- Forms the fixed upper part of an underwater vehicle's arm and keeps its wrist motor dry at 300 m (3.0 MPa).
- Datum: the rear end's face. The shoulders of the two neighbours stand 201 mm apart.
- Rear neighbour: a 22 mm spigot, O-ring groove from 13 mm, four M4 radial screws at 6 mm. It carries a zinc anode, which must guard the tube too.
- Front neighbour: a 35 mm spigot, O-ring groove from 171 to 175 mm, four M4 radial screws at 187 mm.
- Both spigots measure 51.94 mm at the seal and 53.9 mm at the screws, with 3 mm O-rings.
- Inside, from 56 to 166 mm, lies a motor 36 mm across, with a 2.2 mm cable and thin leads beside it.
- A 2 kg load hangs 557 mm ahead of the datum.
- The fitter must see how the tube is turned against its neighbours. These have no marks, but the rear one's test plug and one of the front one's three gland screws point straight down.
- Two a year.

Here the seals decide more than the strength. A drawn tube of 6061-T6, 60 mm outside and 50 mm inside, leaves 7 mm round the motor for the cables. At depth its hoop stress is 2 × 3.0 × 30² / (30² − 25²) = 20 MPa. The 2 kg load adds 20 N × 0.55 m = 11 N m at the rear screws, under 2 MPa.

Only the ends need boring. Each has a 52 mm seal land, which opens by a taper to 54 mm at the screw holes, so the O-ring never rubs over a hole. The front land is longer, to suit its 35 mm spigot. As the screws sit 6 mm from one end and 14 mm from the other, the tube can't go on backwards.

It could still go on a quarter turn out. Two drill-point marks, 2.8 mm across, show the right place: with the test plug and a gland screw straight down, they lie 30° and 50° to port of the top. The tube is anodised, and painted on the outside, against the sea. The bore gets no paint, as the spigots have only 0.03 mm of room all round in their lands. Only the seats under the eight screw heads stay free of both coats, so that the screws join the tube to the anode.

The part in FreeCAD (millimetres):

```python
"""Arm tube. z runs forward along the arm, and the rear end's face, the brief's datum, lies at z = 10; x points up and y to starboard."""

import math
import FreeCAD as App
import Part
from FreeCAD import Vector

CLEAR = {3: 3.4, 4: 4.5, 5: 5.5, 6: 6.6, 8: 9}
RELIEF, RELIEF_TAPER = {2: 1.2, 3: 2, 3.5: 2}, 2.5  # by cord: a bore is so much wider at its screw holes, and the O-ring passes them without touching
LEAD = 0.5  # lead-in chamfer
ARM_D = 60
ARM_BORE = 50
ARM_LAND = 52
TUBE_S = (10, 211)
ARM_SPIGOT = 22
WALL_S = (176, 202)
NOSE_SCREW_S = 197
MARK = (2.8, 0.2)
ARM_MARKS = [(122, -30), (196, -50)]


def polar(r, angle):
    return r * math.cos(math.radians(angle)), r * math.sin(math.radians(angle))


def radial(d, z, count, first=0):
    """Places round a tube of diameter d, for screws that point at its axis, as (point, outward direction)."""
    return [(Vector(*polar(d / 2, a), z), Vector(*polar(1, a), 0)) for a in (first + 360 * k / count for k in range(count))]


def section(steps):
    """The half section of a turned piece, through (diameter, z)."""
    points = [Vector(d / 2, 0, z) for d, z in steps]
    return Part.Face(Part.makePolygon(points + points[:1]))


def relief(land, cord, screw):
    """A bore's mouth whose screw holes lie so far in, as (diameter, depth): wide until past the holes, then a taper to the seal land."""
    wide, end = land + RELIEF[cord], screw + (2.2 if cord == 2 else 2.8)
    return [(wide + 0.8, 0), (wide, 0.8), (wide, end), (land, end + RELIEF_TAPER)]


def mouth(land, cord, screw, z=0, way=1):
    return [(d, z + way * depth) for d, depth in relief(land, cord, screw)]


def drill(places, d, depth, point=False):
    """The tools for holes that go in from their places, with a drill point if asked."""
    tools = []
    for spot, out in places:
        tool = Part.makeCylinder(d / 2, depth, spot, -out)
        if point:
            tip = Part.makeCone(d / 2, 0, d / 2 / math.tan(math.radians(59)), spot - out * depth, -out)
            tool = tool.fuse(tip)
        tools.append(tool)
    return tools


ROOT_SCREW_S = TUBE_S[0] + 6

back, front = TUBE_S
profile = section([(ARM_D - 2 * LEAD, back), (ARM_D, back + LEAD), (ARM_D, front - LEAD), (ARM_D - 2 * LEAD, front),
                   *mouth(ARM_LAND, 3, front - NOSE_SCREW_S, front, -1), (ARM_LAND, WALL_S[0] - 2), (ARM_BORE, WALL_S[0] - 4),
                   (ARM_BORE, back + ARM_SPIGOT + 4), (ARM_LAND, back + ARM_SPIGOT + 2), *reversed(mouth(ARM_LAND, 3, ROOT_SCREW_S - back, back))])
piece = profile.revolve(Vector(0, 0, 0), Vector(0, 0, 1), 360)
holes = drill(radial(ARM_D, ROOT_SCREW_S, 4) + radial(ARM_D, NOSE_SCREW_S, 4), CLEAR[4], 5)
marks = drill([radial(ARM_D, s, 1, angle)[0] for s, angle in ARM_MARKS], *MARK, point=True)

result = piece.cut(holes + marks)
Part.show(result)
```
